- Base and rear of a junction box on a slotted deck. It carries the circuit board and every cable entry, so that the cover can come off with all cables in place.
- Datum: middle of the box, on the deck; y rear.
- Deck slots for M4 nuts at y -42 and 33.
- Cover: 120 x 120 x 90 outside, 1.5 thick, closed at front, sides and top. Its top carries a screwed-on panel of 31 sockets for plug-in leads, the 24 V supply's among them, wired to the board through three plugs. M3 screws through its sides at y -42 and 8, z 9. Its left side is open behind y 19, up to z 48.
- Board: 100 x 100, M3 at ±45, 10 above the deck.
- Left: a loom 15 across, in an M25 gland at y 37, z 32.
- Rear: three cables in M16 glands, and two 25-way D-subs with screws 47.04 apart.
- Both parts are painted.
- 150 a year.

The board and every cable entry stay on this part, and the cover holds no outside cable but the leads plugged into its sockets. These can't stay in place: they are pulled out first, the 24 V supply's before all others. Then the socket panel is unscrewed, and its three plugs are pulled off the board before the cover is taken away. I fold it from 1.5 mm DC01: a floor, a 14 mm lip at each side for the cover's screws, and a rear wall 88.3 high, just under the cover's top.

The loom enters at the left, where the cover would normally be. So the left lip rises into a tab, up to z 53 and forward to y 14, which laps the cover's opening by 5 mm and holds the M25 gland.

The tray is 116.4 wide in a 117 mm space. The 0.3 mm at each side is for two coats of paint and the scatter of the bends.

The rear wall has three 16.4 mm holes at z 34, with the D-sub cut-outs above at z 54 and 73. Thin sheet holds no useful thread, so the board's standoffs and the side nuts clinch into 4.2 mm holes.

The part in OpenSCAD (millimetres):

```openscad
// Box tray. Floor, rear wall, and the tab for the loom's gland

$fn = 96;
eps = 0.01;

CLEAR_4 = 4.5;
CLINCH_D = 4.2;  // hole for a self-clinching nut or standoff M3
DECK_Z = 50;
SLOT_PITCH = 25;
THIN = 1.5;  // box: sheet
THIN_R = 2;  // inner bend radius
BOX = [195, 67, DECK_Z];
BOX_W = 120;
BOX_H = 90;
BOX_GAP = 0.2;
TRAY_LIP = 14;
TRAY_FRONT = -54;
BOX_SCREW_Y = [-42, 8];
BOX_SCREW_Z = 9;
TRAY_PLAY = 0.3;  // at each side, between tray and cover, for both powder coats and the scatter of the bends
TRAY_SCREWS = [for (x = [-30, 30], k = [1, 4]) [x, k * SLOT_PITCH - BOX[1]]];
LOOM_GLAND = [37, 32];
LOOM_GLAND_D = 25;
GLAND_NOTCH = [19, 48];  // the loom's gland sits in a tab of the tray, so that the cover lifts off free
TAB_LAP = 5;
REAR_GLANDS = [-20, 8, 36];
REAR_GLAND_Z = 34;
REAR_GLAND_D = 16;
DSUB_Z = [54, 73];  // D-sub 25 (IEC 60807-3, shell 3)
DSUB_HOLES = 47.04;
DSUB_HOLE_D = 3.2;
DSUB_CUT = [42.5, 11.6, 3];
DSUB_FLANK = 80;
BOARD_HOLES = 90;
DOWN = [0, 0, -1];
LEFT = [-1, 0, 0];
RIGHT = [1, 0, 0];
REAR = [0, 1, 0];

HALF = BOX_W / 2;
FOLD = THIN + THIN_R;
TRAY_SIDE = HALF - THIN - TRAY_PLAY;
BOARD_SCREWS = [for (s = [-1, 1], t = [-1, 1]) [s, t] * BOARD_HOLES / 2];
DSUB_SCREWS = [for (z = DSUB_Z, s = [-1, 1]) [s * DSUB_HOLES / 2, HALF, z]];

inside = TRAY_SIDE;
tab_top = GLAND_NOTCH[1] + TAB_LAP;
wall_top = BOX_H - THIN - BOX_GAP;


module brick(x0, x1, y0, y1, z0, z1) {
    translate([x0, y0, z0]) cube([x1 - x0, y1 - y0, z1 - z0]);
}

// Holes from these points, on a face that looks that way.
module holes(d, depth, face, points) {
    for (p = points)
        translate(p)
            rotate([0, acos(face.z), atan2(face.y, face.x)])
                translate([0, 0, -depth - eps])
                    cylinder(d = d, h = depth + 2 * eps);
}

// The outline of a D-sub's shell; the width is taken over the rounded corners.
module d_shape(width, height, r) {
    bottom = width / 2 + r * (1 / tan(DSUB_FLANK / 2) - 1);
    top = bottom - height / tan(DSUB_FLANK);
    offset(r = r) offset(delta = -r)
        polygon([[-bottom, -height / 2], [bottom, -height / 2],
                 [top, height / 2], [-top, height / 2]]);
}

// The unit vector to the left of the way from a to b.
function left(a, b) = [a.y - b.y, b.x - a.x] / norm(b - a);

// A path of square left turns, moved to its left by s; r is the bend radius on the path itself.
function skin(path, s, r, steps = 24) =
    let (n = len(path))
    [
        path[0] + s * left(path[0], path[1]),
        for (i = [1 : n - 2])
            let (a = left(path[i - 1], path[i]),
                 b = left(path[i], path[i + 1]),
                 c = path[i] + r * (a + b))
            for (k = [0 : steps])
                c - (r - s) * (a * cos(90 * k / steps) + b * sin(90 * k / steps)),
        path[n - 1] + s * left(path[n - 2], path[n - 1])
    ];

// The section of a sheet that lies left of a path of square left turns, bent at inner radius r.
module folded(path, t, r) {
    outer = skin(path, 0, r + t);
    inner = skin(path, t, r + t);
    polygon(concat(outer, [for (i = [len(inner) - 1 : -1 : 0]) inner[i]]));
}

// A folded sheet, from start to end along the section's normal.
module bent(path, t, r, start, end) {
    translate([0, 0, start]) linear_extrude(end - start) folded(path, t, r);
}

// The tab for the loom's gland, with rounded upper corners; it runs down into the lip.
module tab(r = 3) {
    y0 = GLAND_NOTCH[0] - TAB_LAP;
    y1 = HALF - FOLD;
    translate([-inside, 0, 0])
        rotate([90, 0, 90])
            linear_extrude(THIN)
                hull() {
                    translate([y0, TRAY_LIP - THIN]) square([y1 - y0, THIN]);
                    for (y = [y0 + r, y1 - r])
                        translate([y, tab_top - r]) circle(r);
                }
}


difference() {
    union() {
        rotate([90, 0, 0])
            bent([[-inside, TRAY_LIP], [-inside, 0], [inside, 0], [inside, TRAY_LIP]],
                 THIN, THIN_R, FOLD - HALF, -TRAY_FRONT);
        rotate([90, 0, 90])
            bent([[0, 0], [HALF, 0], [HALF, wall_top]],
                 THIN, THIN_R, FOLD - inside, inside - FOLD);
        brick(-inside, inside, HALF - THIN, HALF, FOLD, wall_top);
        tab();
    }
    holes(LOOM_GLAND_D + 0.4, THIN, LEFT, [[-inside, LOOM_GLAND.x, LOOM_GLAND.y]]);
    holes(CLEAR_4, THIN, DOWN, [for (p = TRAY_SCREWS) [p.x, p.y, 0]]);
    holes(CLINCH_D, THIN, DOWN, [for (p = BOARD_SCREWS) [p.x, p.y, 0]]);
    holes(REAR_GLAND_D + 0.4, THIN, REAR, [for (x = REAR_GLANDS) [x, HALF, REAR_GLAND_Z]]);
    holes(DSUB_HOLE_D, THIN, REAR, DSUB_SCREWS);
    for (z = DSUB_Z)
        translate([0, HALF + eps, z])
            rotate([90, 0, 0])
                linear_extrude(THIN + 2 * eps)
                    d_shape(DSUB_CUT[0], DSUB_CUT[1], DSUB_CUT[2]);
    for (face = [LEFT, RIGHT])
        holes(CLINCH_D, THIN, face, [for (y = BOX_SCREW_Y) [face.x * inside, y, BOX_SCREW_Z]]);
}
```
